Design the upright side wall of a bed mover's welded chassis; we need 100 a year. Positions are (rearward, up) in mm from the floor under the mast.

The wall joins a front post at −66, a rear wall ending at 279 and a deck whose underside is at 261. Keep it 15 off the floor.

A swing frame pivots on a 16 mm shoulder screw at (32, 37). Its 80 mm hub flange passes through the wall at (196, 75), dropping 22 and rising 10, and comes in from below. An 18 mm rubber buffer on the frame, at (140, 160) when level, must stop the swing at 7.5° down and 3.5° up. Expect about 350 N at the pivot and 300 N at the buffer.

Also provide for:
- M6 screws at (−50, 40) and (96, 40)
- M5 screws at 138, 154, 246 and 262, all 250 up
- 22 mm cable grommets at (−24, 36) and (170, 216)

Indoor use, wiped daily.

The wall closes a welded box and carries modest loads, so I laser cut it from 4 mm S235 and leave it flat. It runs from −66 to 279 and from 20 to 261 above the floor.

The hub needs an arch open at the bottom, because the swing frame comes in from below. The arch is 94 wide, and its round top is centred 85 up, where the axle stands when fully raised. That leaves 7 mm beside the 80 mm flange when level, and over 3 mm at the ends of the swing.

One round window stops the buffer both ways. The buffer's centre moves 31.4 mm between the two limits, so a window of 18 + 31.4 = 49.4 mm, centred midway at (143.7, 155.6), touches it at each end. About 16 mm of steel remains between window and arch.

The pivot hole is reamed to 16 after welding, so that weld shrinkage cannot shift it. The M5 and M6 holes are tapped straight into the plate. A 60 × 140 opening with 15 mm corners saves weight. Bare S235 would rust under daily wiping, so the chassis is painted after welding and reaming, with the pivot hole and the threads masked.

The part in FreeCAD (millimetres):

```python
"""Side plate."""

import FreeCAD as App
import Part
from FreeCAD import Vector

SIDES = (-1, 1)  # forward, rearward of a centre; +y is rearward
PLATE = 4
COVER = 2
SKIRT_Z, DECK_Z = 20, 265
FRONT_Y = -72
REAR_Y = 281
UNDER_Z = DECK_Z - PLATE
POST_T, POST_Y, WALL_Y = 4, FRONT_Y + COVER, REAR_Y - COVER
GROMMET_D = 22
BATTERY_WAY = (-24, 36)
SCANNER_WAY = (170, 216)
AXLE_Y = 196
WHEEL_D = 150
AXLE_Z, PIVOT_Y, PIVOT_Z = WHEEL_D / 2, 32, 37  # pivoted low, so that pushing and braking take little load off the tyres
SWING = (-7.5, 3.5)  # 22 down and 10 up at the axle; the foot of a 3% slope takes 6.5
HUB_FLANGE = 80
PIN_D = 16
BUMP_AT = (140, 160)
BUMP_D = 18
BUMP_ENDS = [
    Vector(0, PIVOT_Y, PIVOT_Z)
    + App.Rotation(Vector(1, 0, 0), a).multVec(Vector(0, BUMP_AT[0] - PIVOT_Y, BUMP_AT[1] - PIVOT_Z))
    for a in SWING
]
BATTERY_Y = 23
BATTERY_Z = 54
SHELF_SCREWS = [(s * 73, -14) for s in SIDES]
CURTAIN_AT = (200, 226)
TRAY_Z = DECK_Z - COVER
BRACKET_SCREWS = [(s * y, -13) for s in SIDES for y in (46, 62)]


def oblong(y0, y1, z0, z1):
    """A block as thick as the plate."""
    return Part.makeBox(PLATE, y1 - y0, z1 - z0, Vector(-PLATE / 2, y0, z0))


def holes(spots, d):
    """Cutters for holes through the plate, at (y, z)."""
    return [Part.makeCylinder(d / 2, PLATE, Vector(-PLATE / 2, y, z), Vector(1, 0, 0)) for y, z in spots]


def about(centre, spots):
    return [(centre[0] + u, centre[1] + v) for u, v in spots]


x, arch, (low, high) = -PLATE / 2, HUB_FLANGE / 2 + 7, BUMP_ENDS
plate = oblong(POST_Y + POST_T, WALL_Y, SKIRT_Z, UNDER_Z)

# wheel arch, open at the skirt
arch_z = AXLE_Z + 10
start, end = Vector(x, AXLE_Y - arch, arch_z), Vector(x, AXLE_Y + arch, arch_z)
foot_start, foot_end = Vector(x, AXLE_Y - arch, SKIRT_Z), Vector(x, AXLE_Y + arch, SKIRT_Z)
arch_wire = Part.Wire([
    Part.Arc(start, Vector(x, AXLE_Y, arch_z + arch), end).toShape(),
    Part.LineSegment(end, foot_end).toShape(),
    Part.LineSegment(foot_end, foot_start).toShape(),
    Part.LineSegment(foot_start, start).toShape(),
])
cutters = [Part.Face(arch_wire).extrude(Vector(PLATE, 0, 0))]

bump = (low + high) * 0.5
cutters += holes([(PIVOT_Y, PIVOT_Z)], PIN_D)
cutters += holes([(bump.y, bump.z)], round(BUMP_D + (high - low).Length, 1))
cutters += holes([BATTERY_WAY, SCANNER_WAY], GROMMET_D)
cutters += holes(about((CURTAIN_AT[0], TRAY_Z), BRACKET_SCREWS), 5)
cutters += holes(about((BATTERY_Y, BATTERY_Z), SHELF_SCREWS), 6)

window = oblong(26, 86, 86, 226)  # saves weight
cutters.append(window.makeFillet(15, [e for e in window.Edges if e.BoundBox.XLength > PLATE / 2]))

for cutter in cutters:
    plate = plate.cut(cutter)

result = plate.removeSplitter()
Part.show(result)
```
